Each driven finger of a greeting robot's hand hinges on a small root piece fixed under the palm plate. We need 800 a year.

Datum: the finger's hinge axis is Z, X points to the fingertip, Y to the palm.
- The first link turns beside the face z = 8, on a 4 mm shoulder screw at (0, 0) with 5 mm of M3 thread. It bends 0 to 80° toward the palm; its pad sweeps everything beyond 10.3 mm from the axis.
- A curl link turns beside the face z = 0, on a shoulder screw at (−3.5, 5) with 3 mm of M2 thread.
- The palm plate lies on y = 4, from x = −7.5 backward. Two M2.5 screws come through it at x = −11 and −18, z = 4, and reach 5.5 mm in.
- The finger's servo begins at x = −24.
- Load: a handshake puts 12.5 N along Z on the finger, 38 mm from the axis.
- Indoors, touched by guests.

Both links run against flat faces 8 mm apart, so the piece can be a plain profile from 8 mm plate. I laser-cut it in 6061-T6, then drill, tap, tumble and black-anodise it. No milling is needed, which suits 800 small pieces.

A bar 8 mm high runs back to x = −21.5, 2.5 mm short of the servo, and takes the two M2.5 threads. At the front a 5.5 mm radius surrounds the M3 hinge thread, and a 3.2 mm radius surrounds the M2 thread of the curl link. The farthest point of that lobe is 6.1 + 3.2 = 9.3 mm from the axis, so the pad passes it with 1 mm to spare.

The weakest section is at the front palm screw. There 12.5 N × 49 mm = 0.61 N m acts on about 83 mm³, which is 7 MPa. All threads go right through, so they are easy to tap and clean.

CAD program (FreeCAD, mm):

```python
"""Knuckle."""

import FreeCAD as App
import Part
from FreeCAD import Vector
from math import acos, atan2, cos, hypot, pi, sin

CURL_PIN = (-3.5, 5)
Y = Vector(0, 1, 0)
Z = Vector(0, 0, 1)


def holes(points, out, d, depth):
    return [Part.makeCylinder(d / 2, depth, Vector(*p), -out) for p in points]


def lobes(*rounds):
    """The outline that a band takes round circles (x, y, r), listed anticlockwise."""
    spans = list(zip(rounds, rounds[1:] + rounds[:1]))
    ways = [atan2(b[1] - a[1], b[0] - a[0]) - acos((a[2] - b[2]) / hypot(b[0] - a[0], b[1] - a[1])) for a, b in spans]
    on = lambda c, w: Vector(c[0] + c[2] * cos(w), c[1] + c[2] * sin(w), 0)
    edges = []
    for (a, b), way, before in zip(spans, ways, ways[-1:] + ways):
        middle = before + (way - before) % (2 * pi) / 2
        edges += [
            Part.Arc(on(a, before), on(a, middle), on(a, way)).toShape(),
            Part.LineSegment(on(a, way), on(b, way)).toShape(),
        ]
    return Part.Face(Part.Wire(edges))


arm = Part.makeBox(21.5, 8, 8, Vector(-21.5, -4, 0))
corner = [e for e in arm.Edges if e.CenterOfMass.distanceToPoint(Vector(-21.5, -4, 4)) < 0.01]
arm = arm.makeFillet(2, corner)

p = lobes((0, 0, 5.5), (*CURL_PIN, 3.2)).extrude(Vector(0, 0, 8))
p = p.fuse(arm).removeSplitter()

p = p.cut(
    holes([(0, 0, 8)], Z, 3, 8)
    + holes([(*CURL_PIN, 8)], Z, 2, 8)
    + holes([(-18, 4, 4), (-11, 4, 4)], Y, 2.5, 8)
)

result = p
Part.show(result)
```
